This piece closes each end of a spraying drone's frame, carries three rotor arms and keeps electronics above it dry from hoses below.

Datum: centre plane, frame mid-length, beam tops; y outward, z up, mm.
- Beams 25 wide, 60 high, at x = ±180, ending at y = 316; M6 bolts at y = 262, 304. Leg sockets bolted under them reach y = 273.
- Arm bases, 70 diameter, four M6 on a 54 circle, two 3.4 pegs at radius 33.25, 34 cable way: at (0, 428, −33), rising 7.5°; at (±194, 358, −33), angled 12.5° outward, rising 0.6°.
- Side bases are clocked 14° oppositely at nose and tail.
- Rotors lift 255 N, 550 mm from the end seat, 823 mm from side seats.
- Above: 180 × 72 board at y = 358, z = 11, M3 at (±84, 328), (±84, 388), (±26, 361); gasketed cover, four M4 through its skirt; tail battery socket at y = 254, M4 at (±45, 256); nose flight electronics on dampers, M4 at (±45, 256), (±45, 310).
- Cables from above to below: 25 mm grommet holes at (±110, 378), (110, 342), (±143, 282).
- Below: pan, M4 at (±135, 385), (±45, 256), z = −40; manifold, M4 at (0, 290, −66); hoses and cables come in along the beams' inner faces, from x = ±134, up to z = −22.
- Tank: stay beyond y = 230.
- 2,000 yearly.

The tray must take 255 × 0.823 = 210 N·m from each side arm and 140 N·m from the end arm, and part wet from dry. Ribs, seats and a deck in one piece, 2,000 times a year, call for a die casting in A380.

The deck is 4 mm thick and lies on the beams. Grommets shut its cable holes, and the battery socket fills its 64 × 18 well at the tail. At the nose that well stays open as cast, so a 72 × 26 plate, 1 mm thick, must be bonded over it to keep the electronics dry. Walls are 7 mm at the three arm seats, 4.5 mm beside them and 3 mm at the back. A web behind the side seats, about 5 mm thick at its top, ties them together, so their opposite moments meet in it. Two spines lead the end arm's moment into the same web. The end wall leans 7.5°, which gives the arm its rise and the die its draft.

Each side seat is drilled for both clockings, so one casting serves nose and tail. Cast pillars reach down to the pan's screws. Holes are drilled and tapped in a jig, and powder coat protects the casting.

CAD program (FreeCAD, mm):

```python
"""End tray, drawn at the nose: the brief's (x, y, z) is (-x, -y, z + 646) here."""

import FreeCAD as App
import Part
from FreeCAD import Vector
from math import atan2, cos, degrees, hypot, radians, sin, tan

TRAY_LOW, TRAY_TOP, TRAY_WALL, TRAY_BACK = 578, 650, 4, -235
ARM_Z, NOSE_Y, NOSE_X, SIDE_FACET, FACET_HALF = 613, -428, 80, (194, -358), 39
SWEEP = 12.5
SIDE_RISE = 0.6
END_RISE = 7.5
TRAY_SIDES, BOLT_PAD, LOOM_BORE = [4.5, 7, 4.5, 3, 4.5, 7, 4.5, 7], 3, 34  # thickness of each wall
TRAY_DRAFT = [1.5, SIDE_RISE, 1.2, 1.2, 1.2, SIDE_RISE, 1.5, END_RISE]
PILLARS, PILLAR_LOW = [(135, -385), (45, -256), (-45, -256), (-135, -385)], 606
SOCKET_WELL, CABLE_NOTCH = (-32, 32, -263, -245), (134, 624)
SPINE_X, SPINE_RISE, WEB_LOW, WEB_T, WEB_OFFSET = 34, 16, 582, 5.2, 32
MANIFOLD_AT = (0, -290, 580)
ENTRY_D, SUPPLY_ENTRY, SIGNAL_ENTRY = 25, (143, -282), (-143, -282)
LOOM_ENTRIES = {0: (-110, -342), 1: (110, -378), -1: (-110, -378)}
BEAM_X = 180
BEAM_W = 25
BEAM_H = 60
BEAM_TOP = TRAY_TOP - TRAY_WALL
BEAM_LOW, BEAM_IN, BEAM_OUT = BEAM_TOP - BEAM_H, BEAM_X - BEAM_W / 2, BEAM_X + BEAM_W / 2
LEG_BOLTS = (190, 262)
TRAY_BOLT = 304
FLIGHT_AT = (0, -283)
DAMPERS = PILLARS[1:3] + [(x, 2 * FLIGHT_AT[1] - y) for x, y in PILLARS[1:3]]
POWER_AT, POWER_BOARD = (0, -358, 657), (180, 72, 2.4)
ROOT_PCD = 54
HINGE_TILT = 14
ROOT_PEGS, PEG_R, PEG_D = (30, 183), 33.25, 3.4
COVER_WALL = 2.5
COVER_Z = 651.9
SKIRT_DRAFT = 3


def slope(angle):
    return tan(radians(angle))


def polar(radius, angle):
    return radius * cos(radians(angle)), radius * sin(radians(angle))


def circle_of(diameter, count, start=0):
    return [polar(diameter / 2, start + 360 * k / count) for k in range(count)]


def corners(x0, x1, y0, y1):
    return [(x0, y0), (x1, y0), (x1, y1), (x0, y1)]


def both_sides(half):
    """An anticlockwise outline from its +x half."""
    return half + [(-x, y) for x, y in reversed(half)]


def post(x, y, diameter, z0, z1, draft=1.0):
    """A boss or cored hole: that diameter at z0, drafted toward z1."""
    high = abs(z1 - z0)
    return Part.makeCone(diameter / 2, diameter / 2 - high * slope(draft), high, Vector(x, y, z0), Vector(0, 0, z1 - z0))


def inset(points, by):
    """An anticlockwise outline with each side moved inward; by is one size, or one for each side."""
    by = by if isinstance(by, list) else [by] * len(points)
    lines = []
    for (x0, y0), (x1, y1), step in zip(points, points[1:] + points[:1], by):
        long = hypot(x1 - x0, y1 - y0)
        a, b = (y1 - y0) / long, (x0 - x1) / long
        lines.append((a, b, a * x0 + b * y0 - step))
    return [((c * e - b * f) / (a * e - b * d), (a * f - c * d) / (a * e - b * d)) for (a, b, c), (d, e, f) in zip(lines[-1:] + lines, lines)]


def outline(points, z=0, radius=0):
    ring = [Vector(x, y, z) for x, y in points]
    if not radius:
        return Part.makePolygon(ring + ring[:1])
    arcs = []
    for before, corner, after in zip(ring[-1:] + ring, ring, ring[1:] + ring[:1]):
        u, v = (before - corner).normalize(), (after - corner).normalize()
        half = u.getAngle(v) / 2
        middle = corner + (u + v).normalize() * (radius / sin(half) - radius)
        arcs.append((corner + u * (radius / tan(half)), middle, corner + v * (radius / tan(half))))
    edges = []
    for arc, following in zip(arcs, arcs[1:] + arcs[:1]):
        edges.append(Part.Arc(*arc).toShape())
        edges.append(Part.LineSegment(arc[2], following[0]).toShape())
    return Part.Wire(edges)


def drafted(points, z0, z1, draft=1.0, radius=0):
    """The outline at z0, drawn to z1 with draft: one angle, or one for each side."""
    by = [abs(z1 - z0) * slope(a) for a in (draft if isinstance(draft, list) else [draft] * len(points))]
    return Part.makeLoft([outline(points, z0, radius), outline(inset(points, by), z1, radius)], True, True)


def rib(start, end, thick, z0, z1, draft=1.0):
    u, v = polar(thick / 2, degrees(atan2(end[1] - start[1], end[0] - start[0])) + 90)
    return drafted([(start[0] - u, start[1] - v), (end[0] - u, end[1] - v), (end[0] + u, end[1] + v), (start[0] + u, start[1] + v)], z0, z1, draft)


PITCH = {3: 0.5, 4: 0.7, 5: 0.8, 6: 1.0, 10: 1.0}
UP, DOWN = Vector(0, 0, 1), Vector(0, 0, -1)


def bore(at, along, d, depth, thread=0):
    """A machined hole. thread: the length of a blind thread."""
    if not thread:
        return Part.makeCylinder(d / 2, depth, at, along)
    core = d - PITCH[d]
    tip = 0.3 * core
    return Part.makeCylinder(d / 2, thread, at, along).fuse([
        Part.makeCylinder(core / 2, depth - tip, at, along),
        Part.makeCone(core / 2, 0, tip, at + along * (depth - tip), along),
    ]).removeSplitter()


def point(place, x=0.0, y=0.0, z=0.0):
    return place.multVec(Vector(x, y, z))


def way(place, x=0.0, y=0.0, z=0.0):
    return place.Rotation.multVec(Vector(x, y, z)).normalize()


def root_seat(side):
    """On the front tray's wall, X along the arm."""
    if side:
        turn = App.Rotation(Vector(0, 0, 1), -90 + side * (90 - SWEEP)) * App.Rotation(Vector(0, 1, 0), -SIDE_RISE)
        return App.Placement(Vector(side * SIDE_FACET[0], SIDE_FACET[1], ARM_Z), turn)
    turn = App.Rotation(Vector(0, 0, 1), -90) * App.Rotation(Vector(0, 1, 0), -END_RISE)
    return App.Placement(Vector(0, NOSE_Y, ARM_Z), turn)


def hinge_turn(side, end):
    """Z along the arm, X toward the hinge pin. End arms fold down, front side arms aft and down, rear ones forward and up."""
    across, up = polar(1, (-HINGE_TILT if end == "front" else HINGE_TILT) if side else -90)
    x_dir, z_dir = Vector(0, side * across, up), Vector(1, 0, 0)
    return App.Placement(Vector(0, 0, 0), App.Rotation(x_dir, z_dir.cross(x_dir), z_dir, "ZXY"))


ENDS = ("front", "rear")


def tray_plan(z, share=0.0):
    """share: how far through the walls, from outside."""
    x, y = SIDE_FACET
    u, v = polar(FACET_HALF, 90 - SWEEP)
    plan = both_sides([(NOSE_X, NOSE_Y), (x - u, y - v), (x + u, y + v), (x + u, TRAY_BACK)])
    return inset(plan, [(z - ARM_Z) * slope(a) + share * wall / cos(radians(a)) for a, wall in zip(TRAY_DRAFT, TRAY_SIDES)])


def cover_plan():
    return inset(tray_plan(TRAY_TOP), 1)


def cover_screws():
    """On the outside of a cover's skirt, Z outward."""
    plan, high, seats = cover_plan(), 8, []
    for edge, share in ((0, 0.3), (2, 0.42), (4, 0.58), (6, 0.7)):
        a, b = Vector(*plan[edge], 0), Vector(*plan[edge + 1], 0)
        out = Vector(b.y - a.y, a.x - b.x, 0).normalize()
        at = a + (b - a) * share - out * (high * slope(SKIRT_DRAFT)) + Vector(0, 0, COVER_Z + high)
        x_dir = (b - a).normalize()
        z_dir = (out + Vector(0, 0, slope(SKIRT_DRAFT))).normalize()
        seats.append(App.Placement(at, App.Rotation(x_dir, z_dir.cross(x_dir), z_dir, "ZXY")))
    return seats


def tray_room(share, top):
    return Part.makeLoft([outline(tray_plan(z, share), z, 7 - 4 * share) for z in (TRAY_LOW - bool(share), top)], True, True)


def tray_notches():
    """For the beams, the leg sockets' flanges and the cables beside them."""
    def notches(x0, x1, deep, top):
        return [drafted(corners(*sorted((side * x0, side * x1)), TRAY_BACK - deep, TRAY_BACK + 5), top, TRAY_LOW - 1, -3) for side in (1, -1)]

    cables = []
    for notch in notches(CABLE_NOTCH[0], BEAM_X, 6, CABLE_NOTCH[1]):
        # the two top edges along Y
        edges = [e for e in notch.Edges if abs(e.CenterOfMass.z - CABLE_NOTCH[1]) < 0.01 and e.BoundBox.XLength < 0.1]
        cables.append(notch.makeFillet(10, edges))
    return notches(BEAM_IN - 0.5, BEAM_OUT + 1, 6, BEAM_TOP) + notches(BEAM_X, BEAM_X + 20, 40, BEAM_LOW + 1) + cables


def web_point(x):
    """On the line that runs behind a side arm's axis, clear of its bolts."""
    return x, SIDE_FACET[1] + (SIDE_FACET[0] - abs(x)) * slope(SWEEP) + WEB_OFFSET / cos(radians(SWEEP))


def tray_casting():
    """A deep web ties the side arms' roots to each other, and two spines lead the end arm's moment into it. The deck, once its openings are shut, parts the dry bay
    under the cover from the drained one below, where the hoses run."""
    top, kerb = BEAM_TOP + 2, BEAM_IN - 3.2
    web = [web_point(x) for x in (-205, -SPINE_X, SPINE_X, 205)]

    # the spines' lower edges rise toward the web
    rise = App.Placement(Vector(0, NOSE_Y + TRAY_SIDES[-1], WEB_LOW + 2), App.Rotation(Vector(1, 0, 0), SPINE_RISE))
    above = Part.makeBox(120, 230, 100, Vector(-60, -30, 0)).transformed(rise.toMatrix())
    spines = [rib((x, NOSE_Y - 5), (x, y), 4.6, top, WEB_LOW - 4).common(above) for x, y in web[1:3]]

    webs = drafted([(x, y - WEB_T / 2) for x, y in web] + [(x, y + WEB_T / 2) for x, y in reversed(web)], top, WEB_LOW)
    webs = webs.fuse(
        spines
        + [rib(web_point(x), (x, TRAY_BACK), 4.4, top, CABLE_NOTCH[1] + 1, 1.2) for x in (kerb, -kerb)]
        + [post(x, y, 8, PILLAR_LOW, top, -0.8) for x, y in PILLARS]
        + [post(x, y, 8.4, TRAY_TOP - 16, top, -1) for x, y in DAMPERS[2:]]
        + [post(*MANIFOLD_AT[:2], 8, MANIFOLD_AT[2], top, -0.8)]
    ).removeSplitter()
    webs = webs.common(tray_room(0.5, TRAY_TOP - 1))

    tray = tray_room(0, TRAY_TOP).cut(tray_room(1, BEAM_TOP))
    tray = tray.fuse(webs).removeSplitter()
    tray = tray.fuse(
        [post(side * BEAM_X, -TRAY_BOLT, 28, TRAY_TOP, TRAY_TOP + BOLT_PAD, 30) for side in (1, -1)]
        + [post(x, POWER_AT[1] + y, 7.4, TRAY_TOP, POWER_AT[2], 3) for x, y in power_screws()]
    ).removeSplitter()
    tray = tray.cut(tray_notches() + [post(x, y, 3.1, TRAY_TOP, TRAY_TOP - 9, 3) for x, y in DAMPERS])
    tray = tray.cut(drafted(corners(*SOCKET_WELL), BEAM_TOP - 0.3, TRAY_TOP + 1, -3, 6))
    tray = tray.cut([post(x, y, ENTRY_D, BEAM_TOP, TRAY_TOP, -2) for x, y in (*LOOM_ENTRIES.values(), SUPPLY_ENTRY, SIGNAL_ENTRY)])
    feet = []
    for seat in cover_screws():
        foot = [point(seat, x, -9.5, z) for x, z in ((-9, -COVER_WALL), (9, -COVER_WALL), (9, -9), (-9, -9))]
        feet.append(drafted([(p.x, p.y) for p in foot], TRAY_TOP, TRAY_TOP + 15, SKIRT_DRAFT))
    return tray.fuse(feet).removeSplitter()


def tray_holes():
    holes = [bore(Vector(side * BEAM_X, -y, TRAY_TOP + pad), DOWN, 6.6, TRAY_WALL + pad + 3) for side in (1, -1) for y, pad in ((LEG_BOLTS[1], 0), (TRAY_BOLT, BOLT_PAD))]
    for side, end in [(0, "front")] + [(side, end) for side in (1, -1) for end in ENDS]:
        seat = root_seat(side) * hinge_turn(side, end)
        holes += [bore(point(seat, x, y), way(seat, z=-1), 6.6, TRAY_SIDES[1] + 3) for x, y in circle_of(ROOT_PCD, 4, 45)]
        holes += [bore(point(seat, *polar(PEG_R, turn)), way(seat, z=-1), PEG_D + 0.3, 5) for turn in ROOT_PEGS]
        if end == "front":
            holes.append(bore(seat.Base, way(seat, z=-1), LOOM_BORE, TRAY_SIDES[1] + 1))
    holes += [bore(Vector(x, y, TRAY_TOP), DOWN, 4, 13, 10) for x, y in DAMPERS] + [bore(Vector(x, y, PILLAR_LOW), UP, 4, 13, 10) for x, y in PILLARS]
    holes += [bore(Vector(*POWER_AT) + Vector(x, y, 0), DOWN, 3, 9.5, 7) for x, y in power_screws()]
    holes += [bore(point(seat, z=-COVER_WALL + 0.1), way(seat, z=-1), 4, 10) for seat in cover_screws()]
    return holes + [bore(Vector(*MANIFOLD_AT), UP, 4, 13, 10)]


def board_screws(size, edge=6):
    return [(x * (size[0] / 2 - edge), y * (size[1] / 2 - edge)) for x in (1, -1) for y in (1, -1)]


def power_screws():
    return board_screws(POWER_BOARD) + [(x, -3) for x in (26, -26)]


result = tray_casting().cut(tray_holes()).removeSplitter()
Part.show(result)
```
